In a robot's forearm gearbox a 21-tooth pinion of module 1.5 turns a hollow 50 mm shaft at one third of its own speed, 63 mm away. Design the wheel on that shaft. Measured from the face of the shaft's ball bearing, the pinion's teeth lie between 20 and 36 mm, and a retaining ring holds the wheel from behind at 35 mm. The bearing's inner ring is 57 mm across and its outer ring starts at 65 mm. Screws and washers round it stand 6 mm high, outside a 68 mm circle. A key 8 mm wide and 22 mm long stands 2 mm out of the shaft. Peak torque at the wheel is 21 N m, at up to 1,460 rpm in grease. The yearly need is 1,500.

One third of the speed at 63 mm centres means 63 teeth, 97.5 mm across the tips. The teeth are 15 mm wide. At 21 N m they carry 21 / 0.047 = 450 N, which bends them at roughly 50 MPa. Three-shift running makes wear the greater concern, so the wheel is 16MnCr5, hobbed and case-hardened, then ground in the bore.

A hub 20 mm long carries the wheel to the bearing. It is 62 mm across: wide enough to press on the inner ring, yet clear of the outer ring and of the washers. It also keeps the teeth 14 mm away from the screw heads.

Hub and teeth together fill the 35 mm up to the retaining ring. The keyway is broached right through and leaves 3.7 mm of hub wall above it. The key's sides bear 840 / (2 × 14) = 30 MPa.

The part in build123d (millimetres):

```python
"""Roll wheel. z = 0 is its face at the retaining ring; z runs toward the ball bearing, whose face is at z = 35."""

import math
from collections import namedtuple
from build123d import *

EDGE = 0.5
BACKLASH = 0.15


def polar(r, angle, at=(0, 0)):
    return at[0] + r * math.cos(math.radians(angle)), at[1] + r * math.sin(math.radians(angle))


Turned = namedtuple("Turned", "start outside inside grooves edge bore_grooves", defaults=((), (), EDGE, ()))
Teeth = namedtuple("Teeth", "module count start end")
Key = namedtuple("Key", "width height length sunk")
ROLL_KEY = Key(8, 5, 22, 3)
CASING_NOSE = 243
FOREARM_SPIGOT = 11
ROLL_TEETH = Teeth(1.5, 63, 0, 15)
ROLL_WHEEL_AT = 197


def spun(profile, at=Plane.XY):
    """A solid of revolution from (diameter, z) corners."""
    corner = [(d / 2, 0, z) for k, (d, z) in enumerate(profile) if (d, z) != profile[k - 1]]
    return at.location * Solid.revolve(Face(Wire.make_polygon(corner)), 360, Axis.Z)


def contour(start, steps, edge, way):
    """The corners of a stepped outside (way 1) or bore (way -1), each free edge chamfered."""
    points = []
    for k, (d, end) in enumerate(steps):
        before, after = (min(edge, max(way * (d - steps[j][0]) / 4, 0)) if 0 <= j < len(steps) else edge for j in (k - 1, k + 1))
        points += [(d - 2 * way * before, start), (d, start + before), (d, end - after), (d - 2 * way * after, end)]
        start = end
    return [p for k, p in enumerate(points) if k == 0 or p != points[k - 1]]


def turned(shape):
    end = shape.outside[-1][1]
    bore = contour(shape.start, shape.inside, shape.edge, -1) if shape.inside else [(0, shape.start), (0, end)]
    with BuildPart() as piece:
        add(spun(contour(shape.start, shape.outside, shape.edge, 1) + bore[::-1]))
        for d, z0, z1 in shape.grooves:
            add(sleeve(d + 20, d, z0, z1), mode=Mode.SUBTRACT)
        for d, z0, z1 in shape.bore_grooves:
            add(sleeve(d, 0, z0, z1), mode=Mode.SUBTRACT)
    return piece.part


def sleeve(outside, inside, z0, z1, at=Plane.XY):
    return spun([(inside, z0), (outside, z0), (outside, z1), (inside, z1)], at)


Gear = namedtuple("Gear", "teeth blank key")


def gear(teeth, bore, key, before=(), after=(), recesses=()):
    """A spur gear's blank: the hub's steps before and after its teeth, and recesses (diameter, depth) in its end, the deepest first."""
    steps = [*before, (teeth.module * (teeth.count + 2), teeth.end), *after]
    end = steps[-1][1]
    return Gear(teeth, Turned(0, steps, list(zip([bore, *(d for d, _ in recesses)], [*(end - depth for _, depth in recesses), end]))), key)


ROLL_WHEEL = gear(ROLL_TEETH, 50, ROLL_KEY, after=[(62, CASING_NOSE - FOREARM_SPIGOT - ROLL_WHEEL_AT)])


def half_tooth(module, count, r):
    """Half the angle that a 20 degree involute tooth fills at the radius r."""
    pitch, pressure = module * count / 2, math.radians(20)
    roll = math.acos(min(pitch * math.cos(pressure) / r, 1))
    return math.degrees((math.pi - BACKLASH) * module / (4 * pitch) + math.tan(pressure) - pressure - math.tan(roll) + roll)


def tooth_gap(module, count, floor=1):
    """The gap between two teeth, about +x; floor narrows its root."""
    pitch = module * count / 2
    root, tip = pitch - 1.25 * module, pitch + 1.1 * module
    foot = max(pitch * math.cos(math.radians(20)), root) + 0.1 * module
    flank = [polar(r, (180 / count - half_tooth(module, count, r)) * (floor if r == root else 1)) for r in (root, foot, (foot + tip) / 2, tip)]
    other = [(x, -y) for x, y in flank]
    with BuildSketch() as gap:
        with BuildLine():
            Polyline(other[1], other[0], flank[0], flank[1])
            ThreePointArc(*flank[1:])
            Line(flank[3], other[3])
            ThreePointArc(*other[1:])
        make_face()
    return gap.sketch.face()


def keyway_top(bore, key):
    return bore / 2 + key.height - key.sunk + 0.3


def keyway(bore, key, z0, z1):
    return Solid.make_box(keyway_top(bore, key), key.width, z1 - z0, Plane((0, -key.width / 2, z0)))


spec = ROLL_WHEEL

teeth, bore, length = spec.teeth, spec.blank.inside[0][0], spec.blank.inside[-1][1]
gap = Solid.extrude(Pos(0, 0, teeth.start - 1) * tooth_gap(teeth.module, teeth.count), (0, 0, teeth.end - teeth.start + 2))
with BuildPart() as wheel:
    add(turned(spec.blank))
    with PolarLocations(0, teeth.count, 180 / teeth.count):
        add(gap, mode=Mode.SUBTRACT)
    if spec.key:
        add(keyway(bore, spec.key, 0, length), mode=Mode.SUBTRACT)

result = wheel.part
```
